One of two walls that carry the rails of a slide 505 long. The opposite wall is already fixed; this one must adapt to it. x is from the capped end, y outward from the inner face, z up from the base.

- Base: M5 screws from below at x = 30 to 480, every 90, y = 12.5.
- Rail, 15 wide and 405 long from x = 0: middle at y = 7.5, foot at z = 66, M4 screws from x = 35, every 60. It is aligned to the other rail by gauge. Its blocks reach from y = -9.5 to 24.5, 4.5 above the foot.
- End plate, 12 thick, against the inner face at x = 0: M5 threads at z = 8 and 58.
- Motor plate, x = 493 to 505, reaching to y = 12: M5 threads at z = 25 and 45, 5 mm dowels at z = 10 and 60.
- Cover: M4 screws at x = 419 and 489, y = 12.5.
- Bending: 65 N m. The outside must be smooth.
- Earth: the styluses on the slide's carriage reach earth through the touching metal of rails, walls and base.
- 100 a year.

Because the opposite wall is fixed, this one takes its place from the two plates between them. It therefore has no dowels to the base, only six M5 threads in its foot, and it is screwed to the plates first.

It is milled from 6061-T6, 505 x 25 x 67, and left bare, as anodising would insulate the styluses' way to earth. Used alone on edge, it sees 65,000 x 6 / (25 x 67²) = 3.5 MPa, so the rail and screws set its width, not strength.

The rail's seat is cut 1 deep to z = 66, 411 long and 15.5 wide. The extra 0.5 is room to set the rail parallel before tightening. The remaining shoulder at z = 67 stays 3.5 below the running blocks.

A rebate 12 x 12 receives the motor plate; 13 of wall remain for its screws. Their heads and the end plate's sink into the outer face. One motor plate dowel has a reamed hole, the other a slot pointing at it.

The model, in build123d:

```python
"""X front wall."""

from collections import namedtuple
from build123d import *

PITCH = {3: 0.5, 4: 0.7, 5: 0.8, 6: 1.0, 10: 1.5}  # ISO 261 coarse
CLEAR = {3: 3.4, 4: 4.5, 5: 5.5, 6: 6.6}  # ISO 273 medium
CBORE = {3: (6.5, 3.5), 4: (7.5, 4.5), 5: (10, 5.5), 6: (11, 6.5)}  # across and deep, for ISO 4762 heads
DOWEL = 5
DOWEL_L = 16
DOWEL_IN = 7
DOWEL_SLACK = 1  # a dowel's slot is so much longer than wide
EDGE = 0.5  # chamfer of edges and lead-ins
RUN_OUT = 3  # pitches drilled past a blind thread
REAM_STOCK, REAM_PAST = 0.2, 1
Row = namedtuple("Row", "kind size face at depth through sink along", defaults=(True, 0, None))
WAY = {"+X": (1, 0, 0), "-X": (-1, 0, 0), "+Y": (0, 1, 0), "-Y": (0, -1, 0), "+Z": (0, 0, 1), "-Z": (0, 0, -1)}
BOTH = (-1, 1)


def tapped(size, face, at, depth, through=False):
    return Row("tap", size, face, at, depth, through)


def reamed(size, face, at, depth, through=True, sink=0):
    return Row("ream", size, face, at, depth, through, sink)


def hole_and_slot(name, pair):
    """The rows that take two dowels: the first stands in a reamed hole, the second in a slot that points at it."""
    first, second = pair.at
    along = tuple((Vector(first) - Vector(second)).normalized())
    return {name: pair._replace(at=[first]), name + "'s slot": pair._replace(kind="slot", at=[second], along=along)}


def counterbored(size, face, at, depth):
    return Row("clear", size, face, at, depth, True, CBORE[size][1])


WIDTH = 550
RAIL_L = 405
RAIL_W = 15
RAIL_HOLES = [35 + 60 * k for k in range(7)]
SWITCH_HOLES = (-9.5, 9.5)
SWITCH_Z = 36
CLIP_Z = 22
CLIPS = (130, 250, 370, 485)
LENGTH = {"Y": 425, "X": 505}
TRAVEL = {"Y": (-196, 64), "X": (-25, 172)}  # all that rails and screws allow
WALL_T = 25
WALL_H = 67
DATUM = -1  # the side whose wall is dowelled to the base; the other wall is drawn up to the end plate and the motor plate
SEAT, SEAT_R = 1, 5.5
SEAT_W = {DATUM: RAIL_W, -DATUM: RAIL_W + 0.5}  # one rail lies against its shoulder, the other is set parallel to it with a dial gauge
SEAT_L = RAIL_L + 6
AXIS_H = 35  # screw above the base
END_T = 12
END_SCREWS = (8, 58)
REBATE = 12
MOTOR_PLATE_SCREWS, MOTOR_PLATE_DOWELS = [AXIS_H + s * 10 for s in BOTH], [AXIS_H + s * 25 for s in BOTH]
COVER_L = 100
COVER_SCREWS = (14, 84)
FLAG_W = 20
Y_SLIDE_FRONT = 25
BEAM_Y = 285
BEAM_END = LENGTH["X"] - WIDTH / 2
CARRIAGE_X = -51
Y_FLAG, X_FLAG = 64, 35
NUT_AT = {"Y": BEAM_Y - Y_SLIDE_FRONT, "X": BEAM_END - CARRIAGE_X}
NUT_ENDS = {"Y": [NUT_AT["Y"] + end for end in TRAVEL["Y"]], "X": [NUT_AT["X"] - end for end in TRAVEL["X"][::-1]]}
SWITCHES = {slide: [end + flag + s * FLAG_W / 2 for s, end in zip(BOTH, NUT_ENDS[slide])] for slide, flag in (("Y", Y_FLAG), ("X", -X_FLAG))}


def wall_screws(slide):
    return range(30, LENGTH[slide] - 20, 90)


def wall_dowels(slide):
    return 60, LENGTH[slide] - 90


def wall_holes(slide, side):
    long, mid, out, face = LENGTH[slide], side * WALL_T / 2, side * WALL_T, "+Y" if side > 0 else "-Y"
    rows = {
        "base screws": tapped(5, "-Z", [(x, mid, 0) for x in wall_screws(slide)], 13),
        "rail screws": tapped(4, "+Z", [(x, side * RAIL_W / 2, WALL_H - SEAT) for x in RAIL_HOLES], 10),
        "end plate screws": counterbored(5, face, [(END_T / 2, out, z) for z in END_SCREWS], WALL_T),
        "motor plate screws": counterbored(5, face, [(long - END_T / 2, out, z) for z in MOTOR_PLATE_SCREWS], WALL_T - REBATE),
        **hole_and_slot("motor plate dowel", reamed(DOWEL, face, [(long - END_T / 2, out, z) for z in MOTOR_PLATE_DOWELS], WALL_T - REBATE, sink=3))}
    if side == DATUM:
        rows.update(hole_and_slot("base dowel", reamed(DOWEL, "-Z", [(x, mid, 0) for x in wall_dowels(slide)[::-1]], DOWEL_L - DOWEL_IN + 1, False)))
    if slide == "X":
        rows["cover screws"] = tapped(4, "+Z", [(long - COVER_L + x, mid, WALL_H) for x in COVER_SCREWS], 12)
    if (slide, side) in (("Y", 1), ("X", -1)):
        rows["switch screws"] = tapped(3, face, [(x + d, out, SWITCH_Z) for x in SWITCHES[slide] for d in SWITCH_HOLES], 8)
    if (slide, side) == ("X", -1):
        rows["clip screws"] = tapped(4, face, [(x, out, CLIP_Z) for x in CLIPS], 9)
    return rows


DOWN = (Align.CENTER, Align.CENTER, Align.MAX)
CUT = Mode.SUBTRACT


def block(x, y, z, mode=Mode.ADD):
    """A box between the limits x, y and z; a single number is a width about zero."""
    limits = [v if isinstance(v, tuple) else (-v / 2, v / 2) for v in (x, y, z)]
    with Locations(tuple(sum(v) / 2 for v in limits)):
        Box(*(abs(b - a) for a, b in limits), mode=mode)


def break_edges(piece, axis, ends=(0, -1), size=EDGE):
    """Chamfers all edges of the end faces along the axis."""
    faces = piece.faces().filter_by(axis).group_by(axis)
    chamfer([edge for k in ends for face in faces[k] for edge in face.edges()], size)


def dowel_slots(row):
    for at in row.at:
        with BuildSketch(Plane(at, x_dir=row.along, z_dir=WAY[row.face]).offset(-EDGE)) as section:
            SlotCenterToCenter(DOWEL_SLACK, row.size)
        extrude(section.sketch, EDGE - row.depth, mode=CUT)
        if not row.sink:
            extrude(section.sketch, EDGE, taper=-45, mode=CUT)


def drill(rows):
    for row in rows.values():
        if row.kind == "slot":
            dowel_slots(row)
        across = CLEAR[row.size] if row.kind == "clear" else row.size
        with Locations(*[Plane(at, z_dir=WAY[row.face]) for at in row.at]):
            if row.kind != "slot":
                Cylinder(across / 2, row.depth, align=DOWN, mode=CUT)
            if row.sink:
                Cylinder(CBORE[row.size][0] / 2, row.sink, align=DOWN, mode=CUT)
            if row.kind == "tap" and not row.through:
                Cylinder((row.size - PITCH[row.size]) / 2, row.depth + RUN_OUT * PITCH[row.size], align=DOWN, mode=CUT)
            if row.kind == "ream" and not row.through:
                Cylinder(round(row.size - REAM_STOCK, 1) / 2, row.depth + REAM_PAST, align=DOWN, mode=CUT)
            if row.kind == "ream" and not row.sink:
                Cone(across / 2, across / 2 + EDGE, EDGE, align=DOWN, mode=CUT)


slide = "X"
side = 1

long = LENGTH[slide]
with BuildPart() as wall:
    block((0, long), (0, WALL_T), (0, WALL_H))
    break_edges(wall, Axis.Y, ends=(-1,))
    block((long - END_T, long), (0, REBATE), (0, WALL_H), CUT)
    with BuildSketch(Plane.XY.offset(WALL_H)):  # the rail's seat
        RectangleRounded(2 * SEAT_L, 2 * SEAT_W[side], SEAT_R)
    extrude(amount=-SEAT, mode=CUT)
    if side < 0:
        mirror(about=Plane.XZ, mode=Mode.REPLACE)
    drill(wall_holes(slide, side))

result = wall.part
```
